Output of a robot joint, two per arm, 600 a year: it carries the gear's torque to the next link. Heights count outward from the housing's end face.

The gear's output ring, 110 mm across, ends at −3 mm; M5 threads on a 100 mm circle, twelve of them, start at −17 mm. The next link's collar, 136 mm bore, seats our end at +14 mm. Its 18 radial M4 × 12 screws lie at +8 mm, every 20° from 10° with the first at 15°, clockwise as seen from the next link, and reach in to 60.25 mm radius.

Also to be held: the motor shaft's front bearing, 42 × 7 mm, from −3 to +4 mm, with a 1 mm wave washer behind it; a cable tube, 17.03 mm, pressed in; and a nylon ring round the tube's mouth, 22.9 mm across, 2 mm deep. Peak 330 N m, in torque or tilt.

Every seat shares one axis, so this is a turned part, drilled afterwards. I use 7075-T6 for its strong threads, since the radial M4 screws get only 7.7 mm.

The spigot is 135.9 mm across and stops 0.4 mm short of the housing's face, so it can't rub. A 116 mm neck goes inside and centres on the gear ring with a 2 mm deep recess, 0.04 mm over size.

Twelve M5 × 35 screws clamp through 11.5 mm of flange and the gear ring, and enter the threads by 9.5 mm. Their heads are sunk in pockets 9.5 mm wide. Tilt at 330 N m gives the worst screw 4 × 330 / (12 × 0.1) = 1.1 kN. Torque puts 270 N on each radial screw.

The bearing seat is 8 mm deep: 7 for the bearing, 1 for the washer. The tube gets 7 mm of press length.

The model, in CadQuery:

```python
"""Large output flange. z = 0 is the housing's end face and z runs inward, so the brief's heights change sign here."""

import math
import cadquery as cq

OUTPUT_SEAT = 3  # the circular spline's face, inside the housing's mouth
BAND_T = 1.5
SLIP = 0.04
SPIGOT_PLAY = 0.1
WAVE_H = 1
MOUTH_SEAT = 2
MOUTH_WALL = 4
ODD_SCREW = 5  # one screw of each coupling stands so many degrees off the pitch, so that it goes together one way only
PITCH = {2: 0.4, 2.5: 0.45, 3: 0.5, 4: 0.7, 5: 0.8, 6: 1, 8: 1.25, 10: 1.5, 12: 1.75, 16: 2}
CLEAR = {2.5: 2.9, 3: 3.4, 4: 4.5, 5: 5.5, 6: 6.6, 8: 9, 12: 13, 16: 17}
HEAD = {2.5: 4.5, 3: 5.5, 4: 7, 5: 8.5, 6: 10, 8: 13, 12: 18, 16: 24}  # ISO 4762 heads, ISO 4032 flats
SUNK = 0.25  # countersunk heads lie this far under a round face

# Heights are measured inward from the housing's output face.
d = 149  # housing
gap = 14  # from the output face to the shoulder of the next port
collar_wall = 4.5
m = 5  # screw size
count = 12  # screws in each circle
coupling = (4, 12, 18, 6)  # its radial screws: size, length, count, height over the collar's root
ring_d = 110
ring_pcd = 100
bearing = (30, 42, 7)  # bore, outside, width
tube_bearing = (17, 23, 4)

port_d = d - 1
collar_d = port_d - 2 * BAND_T
spigot_d = collar_d - 2 * collar_wall
front_seat = OUTPUT_SEAT - bearing[2]
tube_bore = tube_bearing[0] - 2
mouth_d = tube_bore + 2 * MOUTH_WALL


def section(*corners):
    """Half the section of a round piece, through corners (diameter, z); a third entry chamfers that corner."""
    points = []
    for i, (diameter, z, *edge) in enumerate(corners):
        corner = cq.Vector(diameter / 2, z)
        if edge:
            for other in (corners[i - 1], corners[(i + 1) % len(corners)]):
                along = (cq.Vector(other[0] / 2, other[1]) - corner).normalized()
                points.append(corner + along * edge[0])
        else:
            points.append(corner)
    return cq.Workplane("XZ").polyline(points).close()


def polar(r, angle):
    return r * math.cos(math.radians(angle)), r * math.sin(math.radians(angle))


def coupling_seats():
    """The heads of the coupling's radial screws, round the spigot. They keep 1.5 hole diameters from its free edge."""
    *_, screws, height = coupling
    angles = [360 * (k + 0.5) / screws + ODD_SCREW * (k == 0) for k in range(screws)]
    return [cq.Plane(origin=(*polar(collar_d / 2 - SUNK, angle), height - gap), xDir=(0, 0, -1), normal=(*polar(1, angle), 0))
            for angle in angles]


def coupling_depth():
    """How deep the tapped hole for a coupling screw goes into a spigot: 1.5 pitches past the screw's end."""
    size, length, *_ = coupling
    return length + SUNK - collar_wall + 1.5 * PITCH[size]


def output_flange_section():
    seat, tube, spigot, neck, floor = bearing[1], tube_bearing[0], spigot_d - SPIGOT_PLAY, ring_d + 6, front_seat - WAVE_H
    return section((spigot, -gap, 0.6), (spigot, -0.4), (neck, -0.4), (neck, OUTPUT_SEAT + 2, 0.5), (ring_d + SLIP, OUTPUT_SEAT + 2, 0.5),
                   (ring_d + SLIP, OUTPUT_SEAT), (seat, OUTPUT_SEAT, 0.4), (seat, floor), (tube, floor, 0.3), (tube, MOUTH_SEAT - gap),
                   (mouth_d, MOUTH_SEAT - gap), (mouth_d, -gap, 0.3))


output_head = m + 0.5 - gap

flange = output_flange_section().revolve(360, (0, 0, 0), (0, 1, 0))

head_plane = cq.Plane(origin=(0, 0, output_head), xDir=(1, 0, 0), normal=(0, 0, 1))
shanks = cq.Workplane(head_plane).polarArray(ring_pcd / 2, 0, 360, count).circle(CLEAR[m] / 2).extrude(OUTPUT_SEAT - output_head)
heads = cq.Workplane(head_plane).polarArray(ring_pcd / 2, 0, 360, count).circle(HEAD[m] / 2 + 0.5).extrude(-gap)
flange = flange.cut(shanks).cut(heads)

for seat in coupling_seats():
    flange = flange.cut(cq.Workplane(seat).circle(coupling[0] / 2).extrude(-(collar_wall - SUNK + coupling_depth())))

result = flange
```
